- First gear of a clockwork toy motor. It turns freely on the winding shaft while the key winds, and is driven by the shaft while the spring runs down.
- Datum: the shaft's axis.
- Shaft seat: 4.4 across. Length available: 1.15, end play included.
- Mating pinion: 10 teeth, module 0.4, 20°, profile shift +0.4, axis 12 away; it must turn 5 times as fast.
- Click: two opposite spring tips, 2.4 wide, at radius 6.3, dropping 0.58 beyond the wheel's face. They need something to catch on in one direction and ramp out of in the other.
- A key forced backward gives 340 N mm: 27 N a tip, 34 N on the teeth.
- Lightly oiled, indoors.
- Quantity: 10,000 a year.

Ratio and centre distance give 50 teeth, with a shift of −0.4 to suit the pinion. The forced key decides the rest. I estimate 260 MPa in the teeth at 34 N with the wheel 1 mm thick, too much for soft strip, so it is S355. One millimetre also leaves 0.15 mm of end play.

Teeth of module 0.4 are too fine to blank from 1 mm sheet. The disc, bore and holes are blanked, and the teeth are then hobbed in stacks located on the bore.

The ratchet is eight round holes of 3.3 mm at the tips' radius. An even number lets both opposite tips drop together, every 45°. Between holes 1.5 mm of metal remains, and 1.4 mm out to the tooth roots. Even with the end play taken up, a tip stands 0.43 mm deep in its hole.

The part in build123d (millimetres):

```python
"""Main wheel. Turns freely on the arbor; its holes are the ratchet's teeth."""

from math import acos, cos, degrees, pi, radians, sin, tan
from build123d import *

HOLE_PLAY = 0.1
MODULE, PRESSURE_ANGLE, SHIFT, BACKLASH = 0.4, 20, 0.4, 0.04
MAIN_Z = 50
MAIN_T = 1
MAIN_HOLES, MAIN_HOLE_D, MAIN_HOLE_R = 8, 3.3, 6.3
MAIN_SEAT_D = 4.4


def polar(r, angle):
    return Vector(r * cos(radians(angle)), r * sin(radians(angle)))


def gear_outline(teeth, shift):
    """Involute teeth, the first on +X."""
    pitch, alpha = MODULE * teeth / 2, radians(PRESSURE_ANGLE)
    base, root, tip = pitch * cos(alpha), pitch - MODULE * (1.25 - shift), pitch + MODULE * (1 + shift)
    thickness = MODULE * (pi / 2 + 2 * shift * tan(alpha)) - BACKLASH

    def flank(r, side):
        roll = acos(min(base / r, 1))
        return side * degrees(thickness / 2 / pitch + tan(alpha) - alpha - tan(roll) + roll)

    radii = (root, (max(root, base) + tip) / 2 - MODULE / 4, tip)
    with BuildSketch() as gear:
        with BuildLine():
            for k in range(teeth):
                at = 360 * k / teeth
                rise, fall = ([polar(r, at + flank(r, side)) for r in radii] for side in (-1, 1))
                ThreePointArc(*rise)
                Line(rise[-1], fall[-1])
                ThreePointArc(*fall)
                Line(fall[0], polar(root, at + 360 / teeth + flank(root, -1)))
        make_face()
    return gear.sketch


teeth = gear_outline(MAIN_Z, -SHIFT)
with BuildPart() as wheel:
    with BuildSketch():
        add(teeth)
        Circle((MAIN_SEAT_D + HOLE_PLAY) / 2, mode=Mode.SUBTRACT)
        with PolarLocations(MAIN_HOLE_R, MAIN_HOLES):
            Circle(MAIN_HOLE_D / 2, mode=Mode.SUBTRACT)
    extrude(amount=MAIN_T)

result = wheel.part
```
